A floor robot's front bumper needs a piece beneath it that keeps it on the chassis and guides it while it slides 4 mm back or swings about 1° to either side. From the robot's centre and the floor, the bumper offers six screw columns for 2.2 mm screws at radius 169.3 mm, 14, 47 and 86° to each side of straight ahead, with their feet at height 24.2 mm inside a wall of radius 172.5 mm; the chassis floor lies between heights 25 and 28 mm, ends at radius 167.8 mm, is notched there to let the six columns move, and has two fore-and-aft slots 4.4 mm wide and 8 mm long, centred 108 mm to each side and 114 mm ahead. A cover below fills radius 159 mm except for notches round the slots, the robot runs into furniture with 0.18 J, and 300,000 pieces are needed a year.

The piece has to reach under the chassis without touching it. A flat half ring, 2 mm thick and from radius 164.8 to 172.2 mm, screws to the six columns. Between the notches for the columns it overlaps the chassis rim by 3 mm and runs 0.8 mm below it, so the bumper can't lift off.

Two tabs reach inward through the cover's notches and carry 4 mm pins that stand in the slots. The slots' ends stop the pins after 4 mm. If one pin stays forward while the other goes back, the bumper swings by 4 / 216, about 1°, so a knock on one flank still registers.

The pins also take the blow at the end of travel, so I choose PC-ABS for its toughness; the shock on them is still to be tested. Plate, tabs and pins come out of a two-plate injection mould in one piece, gated at the middle of the arc.

The model, in build123d:

```python
"""Bumper strip."""

import math
from build123d import *

STEEP = 0.6
CLEAR = {2.2: 2.5, 2.9: 3.2}
SIDES = (1, -1)
FLOOR = (25, 28)
BUMPER_SCREWS, COLUMN_R = (14, 47, 86), 169.3
STRIP_R = (164.8, 172.2)
STRIP_Z = (22.2, 24.2)
GUIDE = (108, -116)
GUIDE_D = 4


def both(points):
    """Each place and its mirror image across the centre line."""
    return [(side * x, y) for x, y in points for side in SIDES]


def polar(r, angle, x=0.0, y=0.0):
    return x + r * math.cos(math.radians(angle)), y + r * math.sin(math.radians(angle))


COLUMNS = both([polar(COLUMN_R, angle - 90) for angle in BUMPER_SCREWS])


def rect(x0, x1, y0, y1, r=0.0):
    with BuildSketch() as sketch:
        with Locations(((x0 + x1) / 2, (y0 + y1) / 2)):
            RectangleRounded(abs(x1 - x0), abs(y1 - y0), r) if r else Rectangle(abs(x1 - x0), abs(y1 - y0))
    return sketch.sketch


def disc(r, x=0.0, y=0.0):
    with BuildSketch() as sketch:
        with Locations((x, y)):
            Circle(r)
    return sketch.sketch


def discs(r, places):
    return Sketch([disc(r, x, y).face() for x, y in places])


def wrap(*circles, grow=0.0):
    """The outline of a band round circles (x, y, r), taken anticlockwise."""
    circles = [(x, y, r + grow) for x, y, r in circles]
    pairs = list(zip(circles, circles[1:] + circles[:1]))
    normals = [math.degrees(math.atan2(b[1] - a[1], b[0] - a[0]) - math.acos((a[2] - b[2]) / math.dist(a[:2], b[:2]))) for a, b in pairs]
    with BuildSketch() as sketch:
        with BuildLine():
            for k, (a, b) in enumerate(pairs):
                CenterArc(a[:2], a[2], normals[k - 1], (normals[k] - normals[k - 1]) % 360)
                Line(polar(a[2], normals[k], *a[:2]), polar(b[2], normals[k], *b[:2]))
        make_face()
    return sketch.sketch


def prism(outline, z0, z1, slope=0.0, on=Plane.XY):
    """The outline at z0, extruded to z1 and narrowing that way by the draft."""
    solids = []
    for face in outline.faces():
        solid = Solid.extrude(Pos(0, 0, z0) * face, (0, 0, z1 - z0))
        if slope:
            walls = [f for f in solid.faces() if abs(f.normal_at().Z) < 0.5]
            solid = solid.draft(walls, Plane((0, 0, z0), z_dir=(0, 0, z1 - z0)), slope)
        solids.append(on.location * solid)
    return Part(solids)


def pad(outline, z0, z1, slope=0.0, on=Plane.XY):
    add(prism(outline, z0, z1, slope, on))


def pocket(outline, z0, z1, slope=0.0, on=Plane.XY):
    add(prism(outline, z0, z1, slope, on), mode=Mode.SUBTRACT)


def clearance(places, z0, z1, size):
    pocket(discs(CLEAR[size] / 2, places), z0, z1, -STEEP if z1 - z0 > 4 else 0)


def guide_tab():
    """The tab that carries the left guide pin in from the strip, beside a screw."""
    return wrap((*GUIDE, 4), *[(*polar(STRIP_R[0], BUMPER_SCREWS[1] - 90 - ahead), 7 - ahead / 2) for ahead in (10, 0)])


# Its two pins run in fore-and-aft slots: a blow on one flank swings the bumper about the far pin.
with BuildPart() as strip:
    pad((disc(STRIP_R[1]) - disc(STRIP_R[0]) + guide_tab() + guide_tab().mirror(Plane.YZ)) & rect(-200, 200, -200, -2), *STRIP_Z)
    pad(discs(GUIDE_D / 2, both([GUIDE])), STRIP_Z[1], FLOOR[1] + 1, STEEP)
    clearance(COLUMNS, *STRIP_Z, 2.2)

result = strip.part
```
